Between the two sides of a drone's landing gear runs one tie. It keeps the legs from spreading and carries a radar. Datum: the tie's mid-length.

- Each end is clamped in a split tee with a 20 mm bore. The tubes that it meets are also 20 mm, with their axes 226.7 mm either side of the datum; leave them free by up to 1 mm.
- A radar bracket with a 20 mm bore clamps round the middle. Its 3.9 mm peg enters 2.5 mm from above, to fix position and angle.
- Radar, bracket and hose coupling: up to 1 kg.
- In a 3 g landing: about 150 N of pull along the tie and 30 N down at the middle.
- Wet grass, spray, mud.
- 10,000 a year.

The clamps fix the outside at 20 mm, so the choice left is the wall and the alloy. A sawn 6061-T6 tube with a 1.5 mm wall is stock material and needs no tooling.

The loads are small. Thirty newtons at the middle of a 432 mm span bend it with 3.2 N m; on 375 mm³ that is 9 MPa. The 150 N of pull adds 2 MPa over 87 mm². The wall is there for the clamps and for knocks.

It is cut to 432 mm, which leaves about 0.7 mm between each end and the tube that it meets, so the tees close on the tubes without the ends touching.

One 4 mm hole at mid-length takes the bracket's peg. It goes through the upper wall only, so the lower side, which the radar's weight puts in tension, stays whole.

The model, in OpenSCAD:

```openscad
// Cross brace, drawn on end: z runs along the tube from one end, so the brief's datum is at z = 216; +y is up on the drone.

$fn = 96;

SKID_Y = 250;
SPLAY = 9;
LEG_D = 20;
GEAR_WALL = 1.5;
BRACE_UP = 149;  // along the leg from the skid's axis
BRACE_Y = SKID_Y - BRACE_UP * sin(SPLAY);
CROSS_BRACE_LONG = round(2 * BRACE_Y) - LEG_D - 1;
HOLE_D = 4;
HOLE_DEPTH = 3;
eps = 0.01;

module ring(outer, inner, high) {
    linear_extrude(high)
        difference() {
            circle(d = outer);
            circle(d = inner);
        }
}

module cross_brace_hole() {
    translate([0, LEG_D / 2 + eps, CROSS_BRACE_LONG / 2])
        rotate([90, 0, 0])
            cylinder(d = HOLE_D, h = HOLE_DEPTH + eps);
}

difference() {
    ring(LEG_D, LEG_D - 2 * GEAR_WALL, CROSS_BRACE_LONG);
    cross_brace_hole();
}
```
